Inside a hanging inspection robot, one plate carries the turning camera head below it and the battery on top.

Datum: middle of the body, plate underside; y runs rearward.

- Hung from two bulkheads by M5 screws at x = ±60, y = ±171.
- Camera head's bearing housing: a 56 mm spigot enters from above at x = 0, y = −24; four M6 screws come from below on a 76 mm circle, at 45°.
- Battery: 176 mm wide, 110 mm long, 3.6 kg, all edges chamfered 3.5 mm, standing from y = 186 to 296. It must not shift sideways.
- Battery strap: one M5 screw from above at x = 0, y = 314.
- A 150 N sideways knock on the head brings 22 N m into the housing's flange.
- Room: x = ±155 beside the head, ±105 beside the battery; edges up to 30 mm high.
- Dry interior, up to 40 °C.
- 60 a year.

Head and battery both load one sheet that hangs on four screws, so stiffness counts more than strength. I take 3 mm aluminium 5052, cut by laser and folded, and leave it uncoated inside the body.

Two flanges, 20 mm high and 280 mm long, stiffen the plate on both sides of the head. The 22 N m knock goes out to the bulkheads at both ends: 11 N m over screws 120 mm apart is about 90 N each.

Behind the rear bulkhead the plate narrows to a tray. Its two flanges stand 177 mm apart inside and leave the battery 0.5 mm a side. The battery's weight acts 70 mm behind the rear screws, which gives 2.5 N m and under 10 MPa in the flat plate there.

The spigot's hole is 56.3 mm, so the housing drops in and is centred. A clinch nut takes the strap's screw, which is then driven from above alone.

The model, in CadQuery:

```python
"""Floor."""

import math
import cadquery as cq

PAN_Y = -24
CLEAR = {3: 3.4, 4: 4.5, 5: 5.5, 6: 6.6, 8: 9, 10: 11, 12: 13.5, 16: 17}
CLINCH = {3: 4.2, 4: 5.4, 5: 6.4}
SHEET = 2
BASE_W = 105
BULKHEAD_Y = 184
FLOOR_T = 3
FLOOR_W = 150
FRAME_SCREW_Y = 171
FLOOR_SCREW_XS = (-60, 60)
BATTERY = (176, 110, 135)
BATTERY_Y = BULKHEAD_Y + SHEET
STRAP_FOOT_Y = 314
HOUSING_PCD = 76
HOUSING_SPIGOT = 56


def mirrored(half):
    """The corners of an outline that is symmetric about x = 0, from those of its right half."""
    return half + [(-x, y) for x, y in half[::-1]]


def flange(x, y, length, leg, t, r):
    """A square bend and its upright leg, with its outer face at x and its middle at y."""
    R = r + t
    s = math.sqrt(0.5)
    return (
        cq.Workplane("XZ", origin=(x, y, 0))
        .moveTo(-R, 0)
        .threePointArc((-R + R * s, R - R * s), (0, R))
        .lineTo(0, leg)
        .lineTo(-t, leg)
        .lineTo(-t, R)
        .threePointArc((-R + r * s, R - r * s), (-R, t))
        .close()
        .extrude(length / 2, both=True)
        .edges("|X and >Z")
        .fillet(3)
    )


FLOOR_SCREWS = [(x, y * FRAME_SCREW_Y) for y in (-1, 1) for x in FLOOR_SCREW_XS]

fold, tray = 2 * FLOOR_T, BATTERY[0] / 2 + 0.5 + FLOOR_T
middle = BATTERY_Y + BATTERY[1] / 2 + 5

plan = [
    (BASE_W, -BULKHEAD_Y),
    (BASE_W + 10, -140),
    (FLOOR_W - fold, -140),
    (FLOOR_W - fold, 140),
    (BASE_W + 10, 140),
    (BASE_W, BULKHEAD_Y),
    (tray - fold, middle - 52),
    (tray - fold, STRAP_FOOT_Y + 12),
]

# the corners beside the flanges stay sharp
floor = (
    cq.Workplane("XY")
    .polyline(mirrored(plan))
    .close()
    .extrude(FLOOR_T)
    .edges("|Z")
    .filter(lambda e: abs(e.Center().x) < FLOOR_W - fold - 1 and abs(e.Center().y - (middle - 52)) > 1)
    .fillet(5)
)

for side in (
    flange(FLOOR_W, 0, 280, 20, FLOOR_T, FLOOR_T),
    flange(tray, middle + 14, 110, 20, FLOOR_T, FLOOR_T),
):
    floor = floor.union(side).union(side.mirror("YZ"))

floor = (
    floor.copyWorkplane(cq.Workplane("XY", origin=(0, PAN_Y, FLOOR_T)))
    .hole(HOUSING_SPIGOT + 0.3, FLOOR_T)
    .copyWorkplane(cq.Workplane("XY", origin=(0, PAN_Y, FLOOR_T)))
    .polarArray(HOUSING_PCD / 2, 45, 360, 4)
    .hole(CLEAR[6], FLOOR_T)
    .copyWorkplane(cq.Workplane("XY", origin=(0, 0, FLOOR_T)))
    .pushPoints(FLOOR_SCREWS)
    .hole(CLEAR[5], FLOOR_T)
    .copyWorkplane(cq.Workplane("XY", origin=(0, 0, FLOOR_T)))
    .pushPoints([(0, STRAP_FOOT_Y)])
    .hole(CLINCH[5], FLOOR_T)
)

result = floor
```
